Turning a filler cap by a quarter locks the lid of a portable water tank. The hook under the cap is needed, 200,000 a year.

Datum: the cap's axis, with z = 0 at the underside of the striker's head.

- Cap stem: a 5.4 mm square, its corners rounded to 1 mm, from z = 0 down to −2.5, under a 7.2 mm round shoulder. A 2.9 mm screw with an 11 mm flange clamps from below.
- Striker on the tank, 13 mm from the axis: an 11 mm flange on a post of about 6.2 mm.
- Locked, the hook lies under the flange; a quarter turn either way frees it, and it must find its way back under by itself.
- The cap is then pulled out with the hook, through a 28.4 mm hole round the axis.
- The lid lifts the full tank of 44 N by hinge and latch; 27 N of it comes here.
- Wet, with detergent.

The hook slides under steel at every turn, wet and ungreased, so it is acetal, injection moulded. Its 2.5 mm thickness matches the stem's square, and the 5.5 mm hole slips over it.

It reaches 9.5 mm from the axis. The striker's flange begins at 13 − 5.5 = 7.5 mm, so 2 mm overlap, and the tip stays 0.4 mm off the post. Turned away, its 5.8 mm half-width clears the flange by 1.7 mm. The whole hook turns within a 19 mm circle and passes the 28.4 mm hole.

A ramp of 16 degrees on each flank of the tip leads it under the flange from either side.

The 27 N act about 3 mm beyond the clamping flange: 27 × 3 / (8.8 × 2.5² / 6) = 9 MPa, far below acetal's yield of about 65 MPa.

The model, in build123d:

```python
"""Latch. Hooks under the head of the striker screw, with a ramp on each flank"""

import math
from build123d import *

ADD = Mode.ADD
CUT = Mode.SUBTRACT
DRAFT = 0.6
LATCH_T = 2.5
LATCH_REACH = 9.5
LATCH_SQUARE = 5.4
PLANES = {"z": Plane.XY, "x": Plane.YZ, "y": Plane.XZ}


def polar(radius, degrees, about=(0, 0)):
    return about[0] + radius * math.cos(math.radians(degrees)), about[1] + radius * math.sin(math.radians(degrees))


def outline(*corners):
    """A face through corners (u, v) or (u, v, radius)."""
    points, arcs = [Vector(c[0], c[1]) for c in corners], []
    for k, (here, corner) in enumerate(zip(points, corners)):
        radius = corner[2] if len(corner) > 2 else 0
        back, on = (points[k - 1] - here).normalized(), (points[(k + 1) % len(points)] - here).normalized()
        half = math.radians(back.get_angle(on)) / 2
        reach, bulge = radius / math.tan(half), radius / math.sin(half) - radius
        arcs.append((here + back * reach, here + (back + on).normalized() * bulge, here + on * reach) if radius else (here,))
    edges = []
    for arc, following in zip(arcs, arcs[1:] + arcs[:1]):
        if len(arc) == 3:
            edges.append(Edge.make_three_point_arc(*arc))
        if (following[0] - arc[-1]).length > 1e-6:
            edges.append(Edge.make_line(arc[-1], following[0]))
    return Face(Wire(edges))


def rect(u0, u1, v0, v1, radius=0):
    (u0, u1), (v0, v1) = sorted((u0, u1)), sorted((v0, v1))
    return outline((u0, v0, radius), (u1, v0, radius), (u1, v1, radius), (u0, v1, radius))


def centred(at, width, height, radius=0, turn=0):
    return Location((at[0], at[1], 0), (0, 0, turn)) * rect(-width / 2, width / 2, -height / 2, height / 2, radius)


def hull(*circles):
    """The belt line round circles (u, v, radius), given anticlockwise."""
    ways = [math.degrees(math.atan2(b[1] - a[1], b[0] - a[0]) - math.acos((a[2] - b[2]) / math.dist(a[:2], b[:2])))
            for a, b in zip(circles, circles[1:] + circles[:1])]
    edges = []
    for k, (a, b) in enumerate(zip(circles, circles[1:] + circles[:1])):
        wrap = (ways[k] - ways[k - 1]) % 360
        edges.append(Edge.make_three_point_arc(*(polar(a[2], ways[k - 1] + wrap * f, a) for f in (0, 0.5, 1))))
        edges.append(Edge.make_line(polar(a[2], ways[k], a), polar(b[2], ways[k], b)))
    return Face(Wire(edges))


def tapered(face, start, end, axis="z", draft=DRAFT):
    """The face drawn from start to end along an axis, narrowing by the draft; walls up to 3 high stay straight."""
    if axis == "y":
        start, end = -start, -end
    length, backward = abs(end - start), end < start
    face = face.mirror(Plane.XZ) if backward else face
    face = face if face.normal_at().Z > 0 else -face
    solid = Solid.extrude_taper(face, (0, 0, length), draft) if draft and length > 3.01 else Solid.extrude(face, (0, 0, length))
    return PLANES[axis].location * Pos(0, 0, start) * Rot(180 * backward, 0, 0) * solid


def prism(faces, start, end, mode=ADD, axis="z", draft=DRAFT):
    """Feature: pads or pockets, full size at start."""
    add([tapered(face, start, end, axis, draft) for face in (faces if isinstance(faces, list) else [faces])], mode=mode)


with BuildPart() as latch:
    prism(hull((0, 0, 5.8), (LATCH_REACH - 4.4, 0, 4.4)), -LATCH_T, 0)
    prism([outline((way * 1.6, 0), (way * 6, -1.3), (way * 6, 0)) for way in (1, -1)], 6.2, LATCH_REACH + 1, CUT, "x", 0)
    prism(centred((0, 0), LATCH_SQUARE + 0.1, LATCH_SQUARE + 0.1, 1), -LATCH_T, 0, CUT)

result = latch.part
```
